- Turns a robot's forearm through a right angle, from the elbow joint's output to the forearm tube.
- Datum: centre of the elbow seam, z along the joint's axis toward the joint.
- Elbow joint: a spigot 67.96 mm across reaches 8 mm down from z 0, with eight radial M3 threads at z −4.5.
- Forearm tube: its axis lies along x at z −44.5. Its shoulder seats at x 50, and its spigot, 55.96 mm across, reaches 7.7 mm back, with six radial M3 threads 4.5 mm from the shoulder.
- Rubber bands, 8.5 mm wide, cover both rows of screws. The surfaces under them are 74 and 62 mm across.
- A cable saddle is held by one M3 screw on the −y side, near x 17, z −38.
- Load: 28 N m at the drive's peak, and 47 N m when the elbow's brake slips. A 2.8 mm wire bundle passes through the inside.
- 20 a year.

A hollow right-angle bend between two different diameters can't be turned, and milling its inside from solid would be slow. A sand casting in A356 with a single core gives both skins at once.

The body fans round the inner corner between the two sockets, shrinking from 74 to 62 mm across on the way, so the wires meet no sharp turn. The wall is 3.5 mm in the middle of the bend, where the brake's 47 N m gives 47,000 / 10,900 = 4.3 MPa. Toward the sockets it thickens to 5 mm, which leaves 2 mm to machine away. The 3 mm that remain round the smaller socket see about 6 MPa.

Both sockets are bored on the mill, 68 and 56 mm, each 8 mm deep; this sets the right angle and the 44.5 mm offset. Eight and six countersunk holes take the radial screws.

A cast pad stands 3 mm proud on the side, so the saddle has a flat seat and its M3 screw more thread than the wall alone would give.

CAD program (FreeCAD, mm):

```python
"""Elbow bend."""

import math
import FreeCAD as App
import Part
from FreeCAD import Vector

ELBOW_OFFSET = 92.5
BAND_W, BAND_T = 8.5, 1
SPIGOT_L = 8
SOCKET_WALL = 4
SEAM_SCREW_Z = -4.5
CAST_WALL = 3.5
CAST_STOCK = 2
SADDLE_ANGLE = 50
X, Y, Z = Vector(1, 0, 0), Vector(0, 1, 0), Vector(0, 0, 1)


class Size:
    """One size of arm joint. Its origin is on the seam; z runs to the cap and x into the branch."""

    def __init__(self, d, cross, branch, seam_screws):
        self.cross, self.branch, self.seam_screws = cross, branch, seam_screws
        self.r = d / 2
        self.band_r, self.socket_r = self.r - BAND_T, self.r - SOCKET_WALL


ELBOW = Size(d=76, cross=48, branch=50, seam_screws=8)
WRIST = Size(d=64, cross=42, branch=43, seam_screws=6)
BEND_DROP = ELBOW_OFFSET - ELBOW.cross
FREE = {3: 3.4, 4: 4.5, 5: 5.5, 6: 6.6, 8: 9}

BEND_SEAT = App.Placement(Vector(ELBOW.branch, 0, -BEND_DROP), App.Rotation(Y, 90))


def placed(shape, place):
    return shape.transformed(place.toMatrix())


def seam_places(s, radius, seat):
    """The radial screws of a seam, z pointing outward."""
    screw = App.Placement(Vector(radius, 0, SEAM_SCREW_Z), App.Rotation(Y, 90))
    return [seat * App.Placement(Vector(), App.Rotation(Z, 360 * (k + 0.5) / s.seam_screws)) * screw
            for k in range(s.seam_screws)]


def socket_bore(s):
    # the tools run 1 mm past the mouth, which has a 0.4 mm chamfer
    bore = Part.makeCylinder(s.socket_r, SPIGOT_L + 1, Vector(0, 0, -SPIGOT_L))
    chamfer = Part.makeCone(s.socket_r - 0.6, s.socket_r + 1.4, 2, Vector(0, 0, -1))
    return bore.fuse(chamfer)


def socket_holes(s, seat):
    sink = 7.2
    top = sink / 2 + 0.4  # the countersink runs a little past the skin
    hole = Part.makeCylinder(FREE[3] / 2, SOCKET_WALL + 1, Vector(0, 0, -SOCKET_WALL))
    hole = hole.fuse(Part.makeCone(0, top, top, Vector(0, 0, -sink / 2)))
    return [placed(hole, p) for p in seam_places(s, s.band_r, seat)]


def bend_section(angle):
    """Plane and radius of the elbow bend, which fans round its inner corner."""
    t, a = angle / 90, math.radians(angle)
    ease = t * t * (3 - 2 * t)
    corner = Vector(ELBOW.branch - BAND_W, 0, -BAND_W)
    reach = corner.x + (BEND_DROP - BAND_W - corner.x) * ease
    origin = corner - Vector(math.cos(a), 0, math.sin(a)) * reach
    return App.Placement(origin, App.Rotation(Y, -angle)), ELBOW.band_r + (WRIST.band_r - ELBOW.band_r) * ease


def bend_body(inside=False):
    """The bend's skin, or its cored room: the wall is thickest at the sockets."""
    thick = SOCKET_WALL - BAND_T + CAST_STOCK
    sections = []
    for angle in range(0, 91, 10):
        plane, r = bend_section(angle)
        wire = Part.Wire(Part.makeCircle(r - inside * (thick - (thick - CAST_WALL) * math.sin(math.radians(2 * angle)))))
        wire.Placement = plane
        sections.append(wire)
    body = Part.makeLoft(sections, True, False, False, 8)
    elbow_band = Part.makeCylinder(ELBOW.band_r - inside * thick, BAND_W, Vector(0, 0, -BAND_W))
    wrist_band = Part.makeCylinder(WRIST.band_r - inside * thick, BAND_W, Vector(0, 0, -BAND_W))
    wrist_band = placed(wrist_band, BEND_SEAT * App.Placement(Vector(), App.Rotation(Z, 180)))
    return body.fuse(elbow_band).fuse(wrist_band)


saddle_plane, saddle_r = bend_section(SADDLE_ANGLE)
SADDLE_SEAT = App.Placement(saddle_plane.Base + Vector(0, -saddle_r - 3, 0), App.Rotation(X, 90))


def saddle_pad():
    return placed(Part.makeCone(9, 7, 6, Vector(0, 0, -6)), SADDLE_SEAT)


def saddle_hole():
    return placed(Part.makeCylinder(3 / 2, 8 + 1, Vector(0, 0, -8)), SADDLE_SEAT)


def make_elbow_bend():
    bend = bend_body().fuse(saddle_pad())
    bend = bend.cut(bend_body(True))
    seats = ((ELBOW, App.Placement()), (WRIST, BEND_SEAT))
    for s, seat in seats:
        bend = bend.cut(placed(socket_bore(s), seat))
    for s, seat in seats:
        for hole in socket_holes(s, seat):
            bend = bend.cut(hole)
    return bend.cut(saddle_hole())


result = make_elbow_bend()
Part.show(result)
```
